Inside a tyre-plugging tool, a long slender part pushes a rubber plug out of its tube. It rides on a carrier that moves 55 mm forward. All distances run forward from the carrier's front face at rest.

The carrier has an M3 thread 7.5 mm deep in that face. From 57 to 62 mm there is a plain bush with a 5 mm bore, then an O-ring wiper; both sit in the tool's drive spindle and turn with it, while the carrier does not turn. A bore of 5.5 mm follows, up to 119.6 mm; at rest nothing may stand beyond that. The plug's cord is 6.1 mm thick, in a 6.4 mm tube, and its tail waits at 132.3 mm. Full stroke must move it on by about 20 mm.

The push is 200 N. Rubber crumbs and damp get in. The yearly number is 25.

The end has to finish at about 152 mm, and the carrier supplies 55 mm of that, so the shank is 97 mm long. At rest it stops well short of the 119.6 mm limit.

A thin rod in compression raises the question of buckling. Taken as fixed at the carrier and free at the tip, it holds π² x 200,000 x 30 / (4 x 97²) = 1,570 N, against 200 N.

I use stainless 420 for the damp, turned at both ends, with the shank hardened and ground to 4.97 mm to slide in the bush. The thread stays soft so that it does not turn brittle. It is M3 and 6 mm long, with a relief 2.3 mm across that lets the shoulder seat fully. The turning bush and O-ring drag on the shank and could unscrew it, so the thread goes in with thread locker. The shoulder carries the push at 200 / 12.3 = 16 MPa. A 0.4 mm chamfer leads the free end through bush and O-ring.

The model, in CadQuery:

```python
"""Push rod."""

import cadquery as cq

M3 = 3
LEAD_IN = 0.4
ROD_D = 5
ROD_RUN_D = ROD_D - 0.03
ROD_L = 97
ROD_THREAD_L, ROD_RELIEF = 6, (2.3, 1.5)  # M3 into the carrier; the relief's diameter and length


def half_section(points):
    """The sketch of a turned piece, from (diameter, z) corners."""
    return cq.Workplane("XZ").polyline([(d / 2, z) for d, z in points]).close()


def stud_corners(d, length, relief):
    """A threaded end under a shoulder at z = 0, from its tip up."""
    return [(relief[0], -length), (d, (d - relief[0]) / 2 - length), (d, -relief[1]), (relief[0], -relief[1]), (relief[0], 0)]


result = half_section([
    (0, -ROD_THREAD_L), *stud_corners(M3, ROD_THREAD_L, ROD_RELIEF),
    (ROD_RUN_D, 0), (ROD_RUN_D, ROD_L - LEAD_IN), (ROD_RUN_D - 2 * LEAD_IN, ROD_L), (0, ROD_L),
]).revolve(360, (0, 0, 0), (0, 1, 0))
```
